Stacked battery units exchange data and an interlock signal through small pins that meet as one unit is lowered onto another. I need the female contact.

It sits in a plastic body; z = 0 is the shoulder in its bore.

- Body: bore 4.2 mm above the shoulder, open at z = 20. Below it, a 2.5 mm hole through a 2 mm floor. The contact goes in from above.
- Pin: 2.05 mm in diameter, with a 0.9 mm tip radius. It floats 0.25 mm each way, so it centres itself. Seated, its tip is at z = 12.
- Sequence: it must touch about 5 mm before the unit is seated, after the power contacts, which touch at 8 mm.
- Wire: one AWG24 lead, soldered from below.

The current is only 20 mA, and contact must stay reliable for years in garages and on sheltered walls. One tower takes 20, which makes 1,000,000 a year.

A million small round contacts a year suit turning from bar. Hard beryllium copper gives fingers that keep their spring, and gold over nickel keeps the surface free of films that 20 mA would not break through.

- **Mouth at z = 18.** With the unit 5 mm up, the pin's full diameter begins at 12 + 5 + 0.9 = 17.9, so contact starts there.
- **Two fingers.** One slit, 1 mm wide and 14 mm long, splits a tube of 2.8 mm outside and 2.0 mm inside. The pin is wider than their bore, so it bears on their edges at the slit and opens each finger by only 0.05 mm, which is enough because the pin floats into line. Its tip stops 8 mm from their root, and that free length keeps the force low.
- **Collar.** Knurled to grip the 4.2 mm bore, it rests on the shoulder, which takes the push of the pin.
- **Tail.** 2.4 mm in diameter and 7 mm long, it stands 5 mm out of the floor. Its cup, 1.4 mm wide and 3 mm deep, takes the wire.

The model, in OpenSCAD:

```openscad
// Signal socket. Two long spring fingers, reamed a little under the pin; the shoulder under its seat takes the mating force.
// Here z = 0 is the lower end of the tail; the shoulder, from which the brief counts, lies at z = 7.

$fn = 96;

SIGNAL_BORE = 2;
SIGNAL_MOUTH_D = 2.4;
SIGNAL_FINGER_D = 2.8;
SIGNAL_COLLAR_D = 4.2;
SOLDER_D = 2.4;
SOLDER_BORE = 1.4;
SOLDER_DEPTH = 3;
FINE_KNURL = 0.03;
// the fingers' mouth, and the length and width of their slit; the pin ends 8 from the root of the fingers, which press with 1.5 N
FINE_MOUTH_Z = 25;
FINE_SLIT_L = 14;
FINE_SLIT_W = 1;
FINE_ROOT_Z = FINE_MOUTH_Z - FINE_SLIT_L;
SOCKET_CUP = 0;
SOCKET_SIGNAL = 7;
eps = 0.01;

// Revolves a profile of (diameter, z) about the upright axis.
module turned(profile) {
    rotate_extrude()
        polygon([for (p = profile) [p[0] / 2, p[1]]]);
}

// A hole with a 90 degree countersink, down from z = 0.
module countersink(d, head, depth) {
    turned([
        [0, eps],
        [head + 2 * eps, eps],
        [d, (d - head) / 2],
        [d, -depth],
        [0, -depth]
    ]);
}

SIGNAL_SOCKET_TAIL = [
    [SIGNAL_COLLAR_D + FINE_KNURL, SOCKET_SIGNAL],
    [SOLDER_D, SOCKET_SIGNAL],
    [SOLDER_D, SOCKET_CUP]
];
SIGNAL_SOCKET_PROFILE = [
    [SIGNAL_FINGER_D, FINE_MOUTH_Z],
    [SIGNAL_FINGER_D, FINE_ROOT_Z],
    [SIGNAL_COLLAR_D + FINE_KNURL, FINE_ROOT_Z - 0.7],
    each SIGNAL_SOCKET_TAIL
];

module socket() {
    difference() {
        turned([[0, FINE_MOUTH_Z], each SIGNAL_SOCKET_PROFILE, [0, SOCKET_CUP]]);

        translate([0, 0, FINE_MOUTH_Z])
            countersink(SIGNAL_BORE, SIGNAL_MOUTH_D, FINE_SLIT_L);

        // slit between the fingers
        translate([-2, -FINE_SLIT_W / 2, FINE_ROOT_Z])
            cube([4, FINE_SLIT_W, FINE_SLIT_L + eps]);

        // solder cup
        translate([0, 0, SOCKET_CUP - eps])
            cylinder(d = SOLDER_BORE, h = SOLDER_DEPTH + eps);
    }
}

socket();
```
